The upright gearbox of a rack-driven carriage needs a mounting plate on the deck that can be shifted sideways to set the tooth mesh. 60 are needed a year.

Datum: the gearbox's axis; x points away from the rack, y along it.

- Gearbox, on top: spigot 130 mm in diameter and 30 long, and four M10 threads 20 deep, square on a 165 mm circle. Its flange is 140 mm square.
- Deck, below: six M12 threads at x = −67, 13 and 93, y = ±122. An opening clears the spigot.
- The milled recess that the plate lies in ends at x = −109.
- A push screw presses on the plate's far edge, 14 mm above its underside.
- Adjustment: at least 1.5 mm each way in x.
- Load: 7.9 kN along the rack, 3 kN away from it and 2.8 kN up or down, 80 mm below the plate.

The plate has to hold the pinion square to the rack and still slide. I laser cut it from 20 mm S235 and grind both faces to 19.5 mm, so that gearbox and deck are parallel. The 130 mm bore is cut rough, then bored to fit the spigot.

Six slots with 6 mm between their end centres let the plate move along x. Near the rack its edge is at −107, 2 mm from the recess's end, which leaves the 1.5 mm asked for. Away from the rack it runs out to +133, beyond the last screws, and gives the push screw a solid edge.

Six M12 screws at about 40 kN each, with friction of 0.15, grip with 36 kN against a load of some 8.5 kN.

The gearbox screws enter from below, in counterbores 11 mm deep, so their heads do not touch the deck. The slots are counterbored 12 mm from above, outside the gearbox's flange.

CAD program (build123d, mm):

```python
"""Gearbox plate. It slides on its slots to set the mesh; the bore takes the gearbox's 130 spigot."""

import math
from build123d import *

DRIVE_X = -266
GRIND = 0.25  # off each face of the plate
DRIVE_Y = 1145
MOUNT_X, MOUNT_W, MOUNT_L, MOUNT_T, MOUNT_R = -253, 240, 290, 20 - 2 * GRIND, 6
MOUNT_SCREWS = (80, 244)
MOUNT_SLOT = 6
MOUNT_BORE_W = 26
MOUNT_BORE_DEPTH = 12
SPIGOT_D = 130
GEARBOX_PCD = 165
GEARBOX_BORE_DEPTH = 11
METRIC = {4: (0.7, 4.5, 8, 7, 3), 5: (0.8, 5.5, 10, 8.5, 4), 6: (1, 6.6, 11, 10, 5), 8: (1.25, 9, 15, 13, 6), 10: (1.5, 11, 18, 16, 8),
          12: (1.75, 13.5, 20, 18, 10), 16: (2, 17.5, 26, 24, 14), 20: (2.5, 22, 33, 30, 17), 24: (3, 26, 40, 36, 19)}
PITCH, CLEAR, COUNTERBORE, HEAD_D, KEY = ({d: row[k] for d, row in METRIC.items()} for k in range(5))


def row(count, pitch, middle=0):
    return [middle + (k - (count - 1) / 2) * pitch for k in range(count)]


def grid(x_pitch, y_pitch, x_count=2, y_count=2, at=(0, 0)):
    return [(x, y) for y in row(y_count, y_pitch, at[1]) for x in row(x_count, x_pitch, at[0])]


def square_on(circle_d, at=(0, 0)):
    return grid(circle_d / math.sqrt(2), circle_d / math.sqrt(2), at=at)


def oblong(w, l, r, at=(0, 0)):
    """The corners (x, y, radius) of a rounded rectangle, anticlockwise."""
    return [(at[0] + sx * w / 2, at[1] + sy * l / 2, r) for sx, sy in ((-1, -1), (1, -1), (1, 1), (-1, 1))]


def contour(corners, plane=Plane.XY):
    """A sketch through corners (x, y) or (x, y, radius)."""
    with BuildSketch() as sketch:
        with BuildLine():
            Polyline(*[c[:2] for c in corners], close=True)
        make_face()
        for x, y, *radius in corners:
            if radius and radius[0]:
                fillet(sketch.vertices().sort_by_distance((x, y, 0))[0], radius[0])
    return plane * sketch.sketch


def facing(point, way):
    """A place whose z axis points that way."""
    return Plane(point, z_dir=way).location


MOUNT_HOLES = grid(*MOUNT_SCREWS, 3, 2, (MOUNT_X, DRIVE_Y))
MOUNT_OUTLINE = oblong(MOUNT_W, MOUNT_L, MOUNT_R, (MOUNT_X - DRIVE_X, 0))
MOUNT_SLOTS = [(x - DRIVE_X, y - DRIVE_Y) for x, y in MOUNT_HOLES]

with BuildPart() as part:
    extrude(contour(MOUNT_OUTLINE), MOUNT_T)
    Hole(SPIGOT_D / 2)
    chamfer(part.edges().filter_by(GeomType.CIRCLE).group_by(SortBy.RADIUS)[-1].sort_by(Axis.Z)[-1], 0.5)
    for width, depth in ((CLEAR[12], MOUNT_T), (MOUNT_BORE_W, MOUNT_BORE_DEPTH)):
        with BuildSketch(Plane.XY.offset(MOUNT_T)):
            with Locations(*MOUNT_SLOTS):
                SlotCenterToCenter(MOUNT_SLOT, width)
        extrude(amount=-depth, mode=Mode.SUBTRACT)
    with Locations(*[facing((x, y, 0), (0, 0, -1)) for x, y in square_on(GEARBOX_PCD)]):
        CounterBoreHole(CLEAR[10] / 2, COUNTERBORE[10] / 2, GEARBOX_BORE_DEPTH)

result = part.part
```
